Behind an oven's front panel, this part joins a screwed-in hose barb to a tube from the valve above it. All distances run back from the panel's front face; the panel is 1.5 mm thick with a 14.3 mm hole. The barb enters from the front, with a 17 mm hexagon that stays outside and a G1/8 thread from 3 to 10 mm. Between 1 and 3 mm it has a groove of 8.4 mm root diameter with an 8 x 1.5 mm O-ring, which needs 15 to 30% squeeze. The tube, 6.35 mm outside, comes straight down at 19.5 mm and ends 5 mm above the barb's axis. Tightening the barb must not twist the tube. Passages are at least 3.5 mm, and the joint holds 1 mbar. Two per oven, 1,000 a year.

The barb's hexagon and this socket clamp the panel between them, so the socket needs no fixing of its own. It is turned from 19 mm brass hexagon bar, 27.3 mm long: 26 mm of hexagon and the spigot. A spanner on its flats takes the torque when the barb is tightened, and brass solders well to the tube.

A 13.8 mm spigot centres it in the panel's hole. At 1.3 mm long it stays just below the front face, so the barb still bears on the panel.

The seal bore is 10.7 mm. With the 8.4 mm groove it leaves 1.15 mm for a 1.5 mm cord, a squeeze of 23%. A small lead at the mouth keeps the ring from being cut. Behind it come the G1/8 thread and a 7.25 mm blind bore.

The tube's socket enters a flat, 4.5 mm deep, and a 4 mm drilling joins it to the bore.

The part in FreeCAD (millimetres):

```python
"""Barb socket. z = 0 is the panel's back face, 1.5 mm behind its front face; z points forward and y up."""

from math import cos, pi, radians, sin, tan

import FreeCAD as App
import Part
from FreeCAD import Vector

PIPE_D = 9.73
PIPE_CORE = 8.8
PIPE_TAP = 9.5
PIPE_DRILL = 12
SOCKET_D = 6.45
ORIFICE = 4
BODY_HEX, BODY_L, SEAT_Z, SIDE_Z, SIDE_FLOOR = 19, 26, -22, -18, 5
NECK_D = 14
STEM_THREAD = 8
STEM_PITCH = 0.75
SEAL_SEAT = 10.7
SPIGOT_L, SEAL_FLOOR, SEAL_LEAD = 1.3, -1.6, 0.3


def rod(d, z0, z1):
    return Part.makeCylinder(d / 2, z1 - z0, Vector(0, 0, z0))


def hexagon(flats, z0, z1):
    radius = flats / 2 / cos(pi / 6)
    points = [Vector(radius * cos(i * pi / 3), radius * sin(i * pi / 3), z0) for i in range(6)]
    section = Part.Face(Part.makePolygon(points + points[:1]))
    return section.extrude(Vector(0, 0, z1 - z0))


def turned(*points):
    """Revolves an outline of (radius, z)."""
    outline = [Vector(x, 0, z) for x, z in points]
    section = Part.Face(Part.makePolygon(outline + outline[:1]))
    return section.revolve(Vector(0, 0, 0), Vector(0, 0, 1), 360)


def side_port():
    """The socket for the link tube, toward +y."""
    drill = rod(ORIFICE, 0, BODY_HEX).fuse(
        turned((0, SIDE_FLOOR - 0.3 * SOCKET_D), (SOCKET_D / 2, SIDE_FLOOR), (SOCKET_D / 2, BODY_HEX), (0, BODY_HEX))
    ).removeSplitter()
    drill.Placement = App.Placement(Vector(0, 0, SIDE_Z), App.Rotation(Vector(1, 0, 0), -90))
    return drill


r = SEAL_SEAT / 2
socket = hexagon(BODY_HEX, -BODY_L, 0)
socket = socket.fuse(rod(NECK_D - 0.2, 0, SPIGOT_L)).removeSplitter()  # centres it in the panel
socket = socket.cut(
    turned((0, SEAL_FLOOR), (r, SEAL_FLOOR), (r, SPIGOT_L - SEAL_LEAD / tan(radians(30))), (r + SEAL_LEAD, SPIGOT_L), (0, SPIGOT_L))
)
socket = socket.cut(rod(PIPE_D, -PIPE_TAP, 0))
socket = socket.cut(rod(PIPE_CORE, -PIPE_DRILL, 0))
socket = socket.cut(rod(STEM_THREAD - STEM_PITCH, SEAT_Z, 0))
socket = socket.cut(side_port()).removeSplitter()

result = socket
Part.show(result)
```
